Job: guard the inlet of a motor's cooling fan and hold the fan in its cowl, so that both come out together.

- Cowl: round end face, ⌀244 with a rounded edge, opening ⌀204. Four M5 threads on a ⌀218 circle at 45°.
- Fan: 2.1 kg, ⌀200 frame, inlet ⌀178, lying flat against the guard's inner face. Four M5 threads on a ⌀190 circle at 0° and 90°.
- The impeller starts 20 mm behind that face. Fingers must not reach it (ISO 13857).
- Air: 510 m³/h drawn through, with little loss.
- Machine shop air, some coolant mist.
- Quantity: 3,000 a year.

At 20 mm from the impeller the standard allows slots up to 8 mm wide, so 8 mm it is: anything narrower only costs air. The guard is a flat disc, laser-cut from 3 mm mild steel and powder-coated. It needs no bends or welds, and it is stiff enough for a 2.1 kg fan.

Six rings of curved slots lie 11 mm apart, which leaves 3 mm bars between them. Six spokes, 6 mm wide, tie the bars together. The outermost slot ends at 89 mm radius, exactly the edge of the fan's inlet. The middle stays solid, in front of the fan's hub.

The open area is about 15,100 mm². At 510 m³/h the air passes at 9.4 m/s, a dynamic pressure near 50 Pa.

The disc is 232 mm across, so it sits on the flat of the cowl's face. Eight 5.5 mm holes, in two sets of four, let the fan hang on the grille and the grille on the cowl.

The part in CadQuery (millimetres):

```python
"""Grille."""

import math
import cadquery as cq

FAN_CIRCLE = 190
GRILLE_D, GRILLE_T, GRILLE_CIRCLE, GRILLE_SLOT, GRILLE_RINGS, SPOKES = 232, 3, 218, 8, range(30, 86, 11), 6


def polar(r, angle, along=0):
    """Point at radius r and angle (radians), moved along the tangent."""
    return (
        r * math.cos(angle) - along * math.sin(angle),
        r * math.sin(angle) + along * math.cos(angle),
    )


slots = cq.Workplane("XY")
for r in GRILLE_RINGS:
    spoke = (GRILLE_SLOT + 6) / 2 / r
    inner, outer = r - GRILLE_SLOT / 2, r + GRILLE_SLOT / 2
    for i in range(SPOKES):
        start = 2 * math.pi * i / SPOKES + spoke
        end = 2 * math.pi * (i + 1) / SPOKES - spoke
        mid = (start + end) / 2
        slots = (
            slots.moveTo(*polar(outer, start))
            .threePointArc(polar(outer, mid), polar(outer, end))
            .threePointArc(polar(r, end, GRILLE_SLOT / 2), polar(inner, end))
            .threePointArc(polar(inner, mid), polar(inner, start))
            .threePointArc(polar(r, start, -GRILLE_SLOT / 2), polar(outer, start))
            .close()
        )
slots = slots.extrude(GRILLE_T)

grille = (
    cq.Workplane("XY")
    .circle(GRILLE_D / 2)
    .polarArray(GRILLE_CIRCLE / 2, 45, 360, 4)
    .circle(2.75)
    .polarArray(FAN_CIRCLE / 2, 0, 360, 4)
    .circle(2.75)
    .extrude(GRILLE_T)
    .cut(slots)
)

result = grille
```
